- Holds the tail of a pool cleaner's tub to its cover, and lets go at a thumb's push from outside, 15 N at most. It clicks shut by itself.
- Datum: midway between two bosses of the cover, on their downward faces. The bosses are 18 mm to each side, with pilot holes for 2.9 mm screws.
- The tub's end wall stands upright, its inner face 0.4 mm outward of the datum and its outer face 3.5 mm. It has an opening 24.8 mm wide, from 39 to 53 mm below the datum. Above the opening, from 36.5 up to 30.5 mm below the datum, the inner face leans outward, to 5.5 mm from the datum.
- Two fixed ribs inside the tub, 5 mm inward of the datum, start 44 mm below it.
- Carries 43 N when the full cleaner is lifted.
- Chlorinated water, years of use, 30,000 a year.

A spring leg with a key in the tub's opening does it in one ASA moulding, with no metal spring to rust. The foot, 3.5 mm thick, is screwed under the two bosses. From it hangs a leg 24 mm wide and 2.5 mm thick.

The key's flat top reaches 2.3 mm under the wall. Its load line passes within 1 mm of the leg's root, so the tub's weight doesn't draw it off. A small nib rests on the wall above the opening and sets the key's depth, just inside the outer face.

With a modulus of 2,000 MPa, about 10 N pressed 42 mm below the root brings the key against the ribs after 5.2 mm. Stress at the root is then 10.3 x 42.5 / 25 = 18 MPa, low enough for repeated use, and the key's top has moved about 3 mm, so it is free. The key's lower edge slopes, and so does the wall above the opening, so that closing pushes it in.

The model, in CadQuery:

```python
"""Latch. x points outward through the tub's end wall and z up; the brief's datum is at (178.5, 0, 68)."""

import cadquery as cq

DRAFT = 1.0
CLEAR = {2.2: 2.4, 2.9: 3.2, 3.5: 3.8}
SOCKET_SCREWS = [(-178.5, y) for y in (-18, 18)]
SOCKET_EAR_Z = 68
LATCH_W, LATCH_T, LATCH_FOOT, LATCH_FILLET, LATCH_PLAY = 24, 2.5, 3.5, 1.5, 0.4
LATCH_ROOT_X, LATCH_KNEE_X, KEY_X, KEY_Z = 180.5, 177.3, 181.2, (15, 29)  # the root stands over the key, so that the tub's weight doesn't draw it off
REST_X, REST_Z, REST_W = 178.9, (30, 31.5), 4  # a nib of the leg lies on the tub's wall

LATCH_SCREWS = [(-x, y) for x, y in SOCKET_SCREWS]
LATCH_ROOT_Z, KEY_TOP, KEY_FOOT = SOCKET_EAR_Z - LATCH_FOOT, KEY_Z[1] - LATCH_PLAY, KEY_Z[0] + LATCH_PLAY

back, knee, (x, y) = KEY_X - LATCH_T, KEY_TOP - LATCH_T, LATCH_SCREWS[1]

leg = (
    cq.Workplane("XZ")
    .polyline([
        (LATCH_ROOT_X, LATCH_ROOT_Z), (x + 3.8, LATCH_ROOT_Z), (x + 3.8, LATCH_ROOT_Z + 1),
        (x - 3.8, LATCH_ROOT_Z + 1), (x - 3.8, LATCH_ROOT_Z), (LATCH_ROOT_X - LATCH_T, LATCH_ROOT_Z),
        (LATCH_KNEE_X - LATCH_T - 0.2, knee + 0.05), (back, knee), (back, KEY_FOOT),
        (back + 1, KEY_FOOT), (KEY_X, KEY_FOOT + 2.5), (KEY_X, KEY_TOP), (LATCH_KNEE_X, KEY_TOP + 0.05),
    ])
    .close()
    .extrude(LATCH_W / 2, both=True)
)
leg = (
    leg.edges("|Y")
    .filter(lambda e: abs(e.Center().z - LATCH_ROOT_Z) < 0.01 and abs(e.Center().x - x) < 3)
    .fillet(LATCH_FILLET)
)
leg = leg.edges("|Y").filter(lambda e: abs(e.Center().x - LATCH_KNEE_X) < 0.01).fillet(0.8)

rest = (
    cq.Workplane("XZ")
    .polyline([(LATCH_KNEE_X, REST_Z[0] - 0.2), (REST_X, REST_Z[0]), (REST_X, REST_Z[1]), (LATCH_KNEE_X, REST_Z[1] + 3)])
    .close()
    .extrude(REST_W / 2, both=True)
)

foot = (
    cq.Workplane("XY", origin=(x, 0, LATCH_ROOT_Z))
    .slot2D(2 * y + 8, 8, 90)
    .extrude(LATCH_FOOT, taper=DRAFT)
)

result = (
    leg.union(rest)
    .union(foot)
    .copyWorkplane(cq.Workplane("XY", origin=(0, 0, SOCKET_EAR_Z)))
    .pushPoints(LATCH_SCREWS)
    .hole(CLEAR[2.9], LATCH_FOOT)
)
```
